Each rotor arm of a multirotor starts from a horizontal root tube on top of an upright post. This part props the root tube from the post.

Datum: the point where the two axes cross.
- Post: 28 mm tube, running down. A clamp surrounds it from 175 mm below the datum.
- Root tube: 45 mm across, running outward. It ends at a bolted flange whose back face is 284 mm out, and the flange's nuts need spanner room.
- The rotor lifts with 280 N, 570 mm out. A hard landing loads it about as much downward.
- All aluminium, welded.
- 300 a year.

The rotor's moment about the datum is 280 N × 570 mm = 160 N m. A strut at 30° that meets the root tube's axis 256 mm out has a lever of 128 mm, so it carries 1,250 N. In 25 × 2 mm tube that is 9 MPa, and the tube is far too stout to buckle over 296 mm.

A steeper strut would carry less, but at 35° its lower edge would run into the post's clamp. At 30° it clears the clamp by about 20 mm. The outer end leaves some 40 mm behind the flange for a spanner.

The tube is sawn from 6061 stock. One end is notched for the 28 mm post and the other for the 45 mm root tube. A 3 mm vent lets welding gas out, as both ends are sealed.

The model, in build123d:

```python
"""Strut. The origin is on the post's axis, 148 mm below the datum; the strut runs along +X, its underside toward +Y."""

import math
from dataclasses import dataclass
from build123d import *

def sin(a):
    return math.sin(math.radians(a))


def cos(a):
    return math.cos(math.radians(a))


def tan(a):
    return math.tan(math.radians(a))


X, Y, Z = Vector(1, 0, 0), Vector(0, 1, 0), Vector(0, 0, 1)
BOTH = (-1, 1)
CLEAR = {3: 3.4, 4: 4.5, 5: 5.5, 6: 6.6}  # clearance holes, ISO 273 medium
ENGINE_R, ARM_Z, ROLL = 900, 812, 10
TUBE_D, STAY_D = 25, 22
WALL = 2
POST_WALL = 3
WELD_GAP = 0.1
VENT_D = 3
VENT_AT = 50
BUSH_D = 10
SKID_X = 488
SKID_Z = 19
TOP_Z, LEAN, SPLAY, HOOP_BEND = 590, 11, 8.5, 90
UPPER_RUNG_Z, LOWER_RUNG_Z, LOW_BAR_Z = 486, 400, 231
DIAGONAL_X = 55
SKID_RELIEF = 30
CROSS_Y = 205
POST_R, POST_D, POST_FOOT = 330, 28, 603.5
ARM_D, ROOT_R, FLANGE_R = 45, 305, 620
STRUT_R, STRUT_ANGLE = 586, 30
TIE_R, TIE_D = 578, 20
RING_R, RING_W = 350, 20  # square bars between the root tubes
RING_SCREWS, RIVET_NUT_D = 200, 6
CLAMP_SCREWS = (38, 21, -19)
MAST_R = 435
MAST_BORE = 10.2
SOCKET_STOP = 4
SOCKET_PEG = 18
ARM_END = 66
ARM_L = ENGINE_R + ARM_END - FLANGE_R - SOCKET_STOP
BRACKET_X = 58
RING_FLAT = RING_R * cos(30)
DECK_FLAT = RING_FLAT + RING_W / 2
UPPER_DECK_Z = ARM_Z + RING_W / 2
DECK_SCREWS = 150
RACK_W, RACK_WALL, RAIL_X, RAIL_HALF = 20, 2, 298, 335
RACK_Z = UPPER_RUNG_Z + TUBE_D / 2
BOMB_X = 235
BOMB_Y = 185
BRACE_X = RAIL_X - BOMB_X
CRUSH_D = {5: 8, 6: 10}
RACK_PLUG_Y = -265
RELEASE_BOLTS = 40
RELEASE_BOLT_Y = 3.5
TOP_Y = POST_R * cos(30)
FOOT_Y = TOP_Y + (TOP_Z - SKID_Z) * tan(LEAN)
HOOP_H = (TOP_Z - SKID_Z) / cos(LEAN)
HOOP_FLAT = SKID_X - HOOP_H * tan(SPLAY) - HOOP_BEND * tan((90 - SPLAY) / 2)
FRONT_HOOP = Plane((0, -FOOT_Y, SKID_Z), x_dir=X, z_dir=(0, -cos(LEAN), sin(LEAN)))


def on_hoop(x, z):
    """The point of the front hoop's plane at that x and height."""
    return Vector(x, -FOOT_Y + (z - SKID_Z) * tan(LEAN), z)


def on_leg(side, z):
    return on_hoop(side * (SKID_X - (z - SKID_Z) / cos(LEAN) * tan(SPLAY)), z)


def leg_way(side):
    return (on_leg(side, TOP_Z) - on_leg(side, SKID_Z)).normalized()


def facing(at, way):
    """A place whose z axis points that way."""
    return Plane(Vector(at), z_dir=Vector(way)).location


def boss(at, way, d, length, mode=Mode.ADD):
    with Locations(facing(at, way)):
        Cylinder(d / 2, length, align=(Align.CENTER, Align.CENTER, Align.MIN), mode=mode)


def hole(at, way, d, depth):
    boss(at, way, d, depth, Mode.SUBTRACT)


@dataclass
class Notch:
    """Where a tube's end sits on another tube: a point of that tube's axis, its way and its diameter."""
    at: Vector
    way: Vector
    d: float
    gap: float = WELD_GAP


class Member:
    """A straight frame tube from node a to node b. In its own frame it runs along +X from the origin."""

    def __init__(self, a, b, d, wall, start=None, end=None, up=Z, box=False, holes=()):
        a, b = Vector(a), Vector(b)
        plane = Plane(a, x_dir=(b - a).normalized(), z_dir=Vector(up))
        self.d, self.wall, self.box, self.length, self.place = d, wall, box, (b - a).length, plane.location
        way_of = lambda v: plane.to_local_coords(a + Vector(v)).normalized()
        self.holes = [(plane.to_local_coords(Vector(at)), way_of(way), size, depth) for at, way, size, depth in holes]
        self.notches, self.cuts, self.vents = [], [], []
        if start and end:
            under = Vector(0, way_of(-Z).Y, way_of(-Z).Z).normalized()
            self.vents.append((X * VENT_AT + under * (d / 2), -under, VENT_D, wall + 1))
        for notch, inward, x in ((start, X, 0), (end, -X, self.length)):
            if not notch:
                self.cuts.append((Vector(x, 0, 0), inward))
                continue
            way = way_of(notch.way)
            normal = (inward - way * inward.dot(way)).normalized()
            at = plane.to_local_coords(notch.at) + normal * notch.gap
            ear = d / 2 + 0.5 if box else (d - wall) / 2  # the saw leaves a land on both ears
            self.notches.append((at, way, notch.d))
            self.cuts.append((at + normal * math.sqrt((notch.d / 2) ** 2 - ear**2), normal))

    def part(self):
        with BuildPart() as tube:
            with BuildSketch(Plane.YZ.offset(-2 * self.d)):
                if self.box:
                    Rectangle(self.d, self.d)
                    Rectangle(self.d - 2 * self.wall, self.d - 2 * self.wall, mode=Mode.SUBTRACT)
                else:
                    Circle(self.d / 2)
                    Circle(self.d / 2 - self.wall, mode=Mode.SUBTRACT)
            extrude(amount=self.length + 4 * self.d)
            for at, normal in self.cuts:
                split(bisect_by=Plane(at, z_dir=normal))
            for at, way, d in self.notches:
                hole(at - way * 100, way, d, 200)
            for at, way, d, depth in self.holes + self.vents:
                hole(at, way, d, depth)
        return tube.part


def across(at, way, d, size):
    """A cross hole through both walls of a tube of that size."""
    return Vector(at) - Vector(way) * (size / 2), way, d, size + 1


def rung(z, holes=()):
    a, b = on_leg(-1, z), on_leg(1, z)
    return Member(a, b, TUBE_D, WALL, Notch(a, leg_way(-1), TUBE_D), Notch(b, leg_way(1), TUBE_D), FRONT_HOOP.y_dir, holes=holes)


def diagonal_ends(side):
    return on_leg(side, SKID_Z), on_hoop(side * DIAGONAL_X, LOWER_RUNG_Z)


def on_diagonal(side):
    a, b = diagonal_ends(side)
    return Notch(a + (b - a) * ((LOW_BAR_Z - a.Z) / (b.Z - a.Z)), b - a, STAY_D)


def on_corner(end):
    """The right side rail meets each hoop just into its bend."""
    turn = math.degrees(math.asin((POST_R - HOOP_FLAT) / HOOP_BEND))
    at = FRONT_HOOP.from_local_coords((POST_R, HOOP_H - HOOP_BEND * (1 - cos(turn)), 0))
    way = X * cos(turn) - FRONT_HOOP.y_dir * sin(turn)
    return Notch(Vector(at.X, -end * at.Y, at.Z), Vector(way.X, -end * way.Y, way.Z), TUBE_D, 0.5)


def chord(r, d, wall, box=False, holes=()):
    """A tube between the two front arms, at radius r."""
    ways = [Vector(s * sin(30), -cos(30), 0) for s in BOTH]
    a, b = (w * r + Z * ARM_Z for w in ways)
    return Member(a, b, d, wall, Notch(a, ways[0], ARM_D), Notch(b, ways[1], ARM_D), box=box, holes=holes)


def post(turn):
    top, way = Vector(POST_R, 0, ARM_Z), Vector(cos(turn), sin(turn), 0)
    return Member((POST_R, 0, POST_FOOT), top, POST_D, POST_WALL, end=Notch(top, X, ARM_D), up=X,
                  holes=[across((POST_R, 0, TOP_Z + z), way, CLEAR[5], POST_D) for z in CLAMP_SCREWS[:2]])


def root(holes=()):
    return Member((ROOT_R, 0, ARM_Z), (FLANGE_R - 2, 0, ARM_Z), ARM_D, WALL, holes=holes)


def arm(hand):
    """The one hole for the socket's screw rolls the engine toward its hand, so an arm fits only the stations of that hand."""
    peg = Vector(0, -hand * cos(ROLL), -sin(ROLL))
    return Member((ARM_END - ARM_L, 0, 0), (ARM_END, 0, 0), ARM_D, WALL, holes=[
        *(((s * BRACKET_X, 0, ARM_D / 2), -Z, 5 + PEG_PLAY, 5) for s in BOTH), (X * (FLANGE_R + SOCKET_PEG - ENGINE_R) + peg * (ARM_D / 2), -peg, 4 + PEG_PLAY, 5)])


def rack_bar(a, b, holes):
    z = RACK_Z + RACK_W / 2
    return Member((*a, z), (*b, z), RACK_W, RACK_WALL, box=True, holes=holes)


def sleeved(screw, places):
    """Screw holes through a rack bar, the upper wall opened for a crush sleeve."""
    return [((x, y, RACK_Z + RACK_W), -Z, d, depth) for x, y in places for d, depth in ((CLEAR[screw], RACK_W + 1), (CRUSH_D[screw] + 0.2, RACK_WALL + 1))]


RUNG_Y = -on_hoop(0, UPPER_RUNG_Z).Y
STRUT_FOOT = Vector(POST_R, 0, ARM_Z - (STRUT_R - POST_R) * tan(STRUT_ANGLE))
RAIL_HOLES = sleeved(5, [(RAIL_X, s * RUNG_Y) for s in BOTH]) + sleeved(6, [(RAIL_X, s * BOMB_Y) for s in BOTH])
BEAM_END, SPINE_END = RAIL_X - RACK_W / 2 - 0.5, BOMB_Y - RACK_W / 2
PEG_PLAY = 0.2
MEMBERS = {
    "Upper rung": rung(UPPER_RUNG_Z, [across(on_hoop(s * RAIL_X, UPPER_RUNG_Z), -Z, BUSH_D + 2 * WELD_GAP, TUBE_D) for s in BOTH]),
    "Lower rung": rung(LOWER_RUNG_Z),
    "Diagonal": Member(*diagonal_ends(1), STAY_D, WALL, Notch(diagonal_ends(1)[0], leg_way(1), TUBE_D), Notch(diagonal_ends(1)[1], X, TUBE_D), FRONT_HOOP.z_dir,
                       holes=[across(diagonal_ends(1)[0], FRONT_HOOP.z_dir, SKID_RELIEF, TUBE_D)]),
    "Low bar": Member(on_diagonal(-1).at, on_diagonal(1).at, STAY_D, WALL, on_diagonal(-1), on_diagonal(1), FRONT_HOOP.y_dir),
    "Side rail": Member((POST_R, -TOP_Y, TOP_Z), (POST_R, TOP_Y, TOP_Z), TUBE_D, WALL, on_corner(-1), on_corner(1)),
    "Cross tube": Member((-POST_R, -CROSS_Y, TOP_Z), (POST_R, -CROSS_Y, TOP_Z), STAY_D, WALL, *(Notch(Vector(s * POST_R, -CROSS_Y, TOP_Z), Y, TUBE_D) for s in BOTH)),
    "Root tube": root(),
    "Side root tube": root([((MAST_R, 0, ARM_Z + ARM_D / 2), -Z, MAST_BORE, 6)]),
    "Side post": post(0),
    "Left-hand post": post(30),
    "Right-hand post": post(-30),
    "Strut": Member(STRUT_FOOT, (STRUT_R, 0, ARM_Z), TUBE_D, WALL, Notch(STRUT_FOOT, Z, POST_D), Notch(Vector(STRUT_R, 0, ARM_Z), X, ARM_D), Y),
    "Tie": chord(TIE_R, TIE_D, WALL),
    "Ring bar": chord(RING_R, RING_W, WALL, True, [*(((s * RING_SCREWS / 2, -DECK_FLAT, ARM_Z), Y, RIVET_NUT_D, WALL + 1) for s in BOTH),
                                                   *(((s * DECK_SCREWS / 2, -RING_FLAT, UPPER_DECK_Z), -Z, RIVET_NUT_D, WALL + 1) for s in BOTH)]),
    "Arm tube": arm(1),
    "Mirrored arm tube": arm(-1),
    "Left rail": rack_bar((RAIL_X, -RAIL_HALF), (RAIL_X, RAIL_HALF), RAIL_HOLES),
    "Right rail": rack_bar((RAIL_X, -RAIL_HALF), (RAIL_X, RAIL_HALF), [*RAIL_HOLES, ((RAIL_X + RACK_W / 2, RACK_PLUG_Y, RACK_Z + RACK_W / 2), -X, 12, 6)]),
    "Rack beam": rack_bar((-BEAM_END, -BOMB_Y), (BEAM_END, -BOMB_Y), [*sleeved(5, [(s * BOMB_X + t * RELEASE_BOLTS / 2, RELEASE_BOLT_Y - BOMB_Y) for s in BOTH for t in BOTH]),
                                                                     *sleeved(6, [(s * (BOMB_X - BRACE_X), -BOMB_Y) for s in BOTH])]),
    "Rack spine": rack_bar((0, -SPINE_END), (0, SPINE_END), sleeved(5, [(-RELEASE_BOLT_Y, t * RELEASE_BOLTS / 2) for t in BOTH]) + sleeved(6, [(0, s * BRACE_X) for s in BOTH])),
}


def up(x, y, z):
    return Pos(x, y, z)


result = MEMBERS['Strut'].part()
```
